Technicians pull a fan module out of a running chassis by a handle on its exhaust face. Datum: a point on that face, x to the right and z up, in mm.
- The face is thin steel with two M3 threads, 4 deep, at (-7.4, -16.7) and (7.4, 16.7).
- Room: 40 out from the face, 22.5 up and down, 16.5 to the right.
- A release tab ends at x -15.5, at z 17 to 22. The thumb needs 15 clear to its right.
- Fingers need a gap at least 18 high and 22 deep behind the grip.
- The pull is 150 N, straight out, at the middle of the grip.
- Warm exhaust air blows past it. Plastic must be rated V-0.
- Make 40,000 a year.

A bar on two posts, leaning by 24 degrees, follows the line between the two threads. It also moves the bar's top to the right, which leaves at least 16 for the thumb.

I mould it in PA6-GF30 V0, for stiffness in warm air. The bar stands 32.4 out and is 7 thick, so fingers have 25.4 of depth and about 21.6 of height between the posts.

The bar is cored from behind to walls of 2.2 to 2.4. This avoids sink marks and leaves a modulus of about 45 mm³. With 36.6 between the screws, 150 N gives 150 × 36.6 / 4 / 45 = 31 MPa at most, well within this nylon.

The screws sit in deep bores, 8.4 wide at the front, and clamp a floor 4 thick, so short screws serve. The bores narrow by 1 degree a side and still take a 7 mm washer at the bottom. Outer sides have 0.5 degrees of draft, and the front edges are rounded to 0.7 for the hand.

CAD program (OpenSCAD, mm):

```openscad
// Handle. The origin is the brief's datum, but here y is up (the brief's z) and z points out from the exhaust face.

$fn = 96;

HANDLE_OUT = 32.4;
HANDLE_H = 44.8;
BAR_W = 13.4;
BAR_T = 7;
SLANT = 24;
POST_H = 11.4;
POST_FLAT = 7.6;
POST_CORNER = 4.2;
HANDLE_ROUND = 0.7;
BORE_D = 8.4;
BORE_Z = 16.7;
BORE_FLOOR = 4;
LEAN = tan(SLANT);
BORES = [for (s = [-1, 1]) [s * BORE_Z * LEAN, s * BORE_Z]];
DRAFT = 0.5;
BORE_DRAFT = 1; // of the bores and the pocket
CORNER = 1;
eps = 0.01;

h = HANDLE_H / 2;
w = BAR_W / 2;
// from the bar's left side and its lower end
function across(x, up) = [(up - h) * LEAN - w + x, up - h];

// A slanted block with its corners rounded: the hull of one round pin per corner.
module rounded(x0, up0, x1, up1) {
    inset = CORNER / cos(SLANT);
    hull()
        for (x = [x0 + inset, x1 - inset], up = [up0 + CORNER, up1 - CORNER])
            translate(across(x, up))
                children();
}

// a corner of the handle, drafted towards the exhaust face and filleted at the front
module handle_pin() {
    steps = 24;
    round_z = HANDLE_OUT - HANDLE_ROUND;
    round_x = CORNER - HANDLE_ROUND * tan(DRAFT) - HANDLE_ROUND / cos(DRAFT);
    rotate_extrude()
        polygon(concat(
            [[0, 0], [CORNER - HANDLE_OUT * tan(DRAFT), 0]],
            [for (i = [0:steps])
                let (a = -DRAFT + (90 + DRAFT) * i / steps)
                [round_x + HANDLE_ROUND * cos(a), round_z + HANDLE_ROUND * sin(a)]],
            [[0, HANDLE_OUT]]
        ));
}

// one half of the finger room: the lower post's slanted side, carried on up to the upper post's flat
run = (BAR_W + 1.6 - POST_FLAT) / (POST_H - (POST_CORNER - 2));
module finger_outline() {
    polygon([
        across(BAR_W + 1.6, POST_CORNER - 2),
        across(BAR_W + 3, HANDLE_H - POST_H),
        across(POST_FLAT - run * (HANDLE_H - 2 * POST_H), HANDLE_H - POST_H)
    ]);
}

module finger_room() {
    depth = HANDLE_OUT - BAR_T;
    hull() {
        translate([0, 0, -eps])
            linear_extrude(eps)
                finger_outline();
        translate([0, 0, depth - eps])
            linear_extrude(eps)
                offset(delta = -depth * tan(DRAFT))
                    finger_outline();
    }
}

// the bar is cored from behind
module pocket() {
    depth = BAR_T - 2.4;
    translate([0, 0, HANDLE_OUT - BAR_T])
        rounded(2.4, POST_H + 0.3, BAR_W - 2.4, HANDLE_H - POST_H - 0.3)
            translate([0, 0, -eps])
                cylinder(h = depth + eps, r1 = CORNER, r2 = CORNER - depth * tan(BORE_DRAFT));
}

module bores() {
    depth = HANDLE_OUT - BORE_FLOOR;
    for (p = BORES)
        translate([p[0], p[1], BORE_FLOOR])
            cylinder(h = depth + eps, r1 = BORE_D / 2 - depth * tan(BORE_DRAFT), r2 = BORE_D / 2);
}

module screw_holes() {
    for (p = BORES)
        translate([p[0], p[1], -eps])
            cylinder(h = BORE_FLOOR + 2 * eps, r = 1.7);
}

difference() {
    rounded(0, 0, BAR_W, HANDLE_H)
        handle_pin();
    for (a = [0, 180])
        rotate(a)
            finger_room();
    pocket();
    bores();
    screw_holes();
}
```
